At the bow of an underwater vehicle the plastic deck needs propping from the floor, and the floor needs hanging from the deck when the vehicle is hoisted. Two such supports are wanted per vehicle, 24 a year.

The lower seat is a metal strip and the upper one the deck's underside. The faces are parallel and 395.3 mm apart. An M8 screw comes through the middle of each and stands about 15 mm into the space between.

Count on 400 N, pushing or pulling. Bundles of cable are tied round the supports and rub on them for years in sea water, and cameras and sonar look past them, so keep them slim.

400 N is little for any metal rod of this length, so the end threads and the rubbing cables decide.

Cable ties would wear through a coating, so I want a metal that needs none: 316 stainless bright bar, passivated. Its drawn surface is smooth enough for the cables as it comes.

An M8 thread goes into each end, 20 mm deep for the 15 mm of screw. A bar of 14.29 mm leaves 3.1 mm of wall round it and is still slim in front of a camera. In tension that tapped section, 110 mm², sees under 4 MPa. In compression the rod would buckle only at π² × 193 000 × 2045 / 395² = 25 kN.

Both ends are faced square to 395.3 mm, because the length sets the deck's height. A 0.5 mm chamfer takes off the sharp edge. Nothing else is machined.

CAD program (FreeCAD, mm):

```python
"""Stanchion."""

import FreeCAD as App
import Part
from FreeCAD import Vector

PLATE = 20                                  # the floor's thickness
FLOOR_Z, DECK_Z = 52, 480                   # undersides
FLOOR_TOP = FLOOR_Z + PLATE
FLAT_BAR = 12.7
STANCHION_D = 14.287
STANCHION_L = DECK_Z - FLOOR_TOP - FLAT_BAR
PITCH = {2: 0.4, 2.5: 0.45, 3: 0.5, 4: 0.7, 5: 0.8, 6: 1, 8: 1.25, 10: 1.5, 12: 1.75}


def pilot(m, depth):
    """Diameter and full depth of the drill for a hole."""
    return round(m - PITCH[m] + 0.001, 2 if m <= 3 else 1), depth + 2.5 * PITCH[m]


def tapped(m, depth):
    """A blind tapped hole up from the origin; it ends in the drill's point."""
    core, deep = pilot(m, depth)
    thread = Part.makeCylinder(m / 2, depth)
    drilled = Part.makeCylinder(core / 2, deep - depth, Vector(0, 0, depth))
    point = Part.makeCone(core / 2, 0, 0.3 * core, Vector(0, 0, deep))
    return thread.multiFuse([drilled, point])


def pillar(d, length):
    body = Part.makeCylinder(d / 2, length)
    rims = [e for e in body.Edges if isinstance(e.Curve, Part.Circle)]
    return body.makeChamfer(0.5, rims)


def pillar_holes(m, length):
    hole = tapped(m, 2.5 * m)
    return [hole, hole.rotated(Vector(0, 0, length / 2), Vector(1, 0, 0), 180)]


stanchion = pillar(STANCHION_D, STANCHION_L)
for hole in pillar_holes(8, STANCHION_L):
    stanchion = stanchion.cut(hole)

result = stanchion.removeSplitter()
Part.show(result)
```
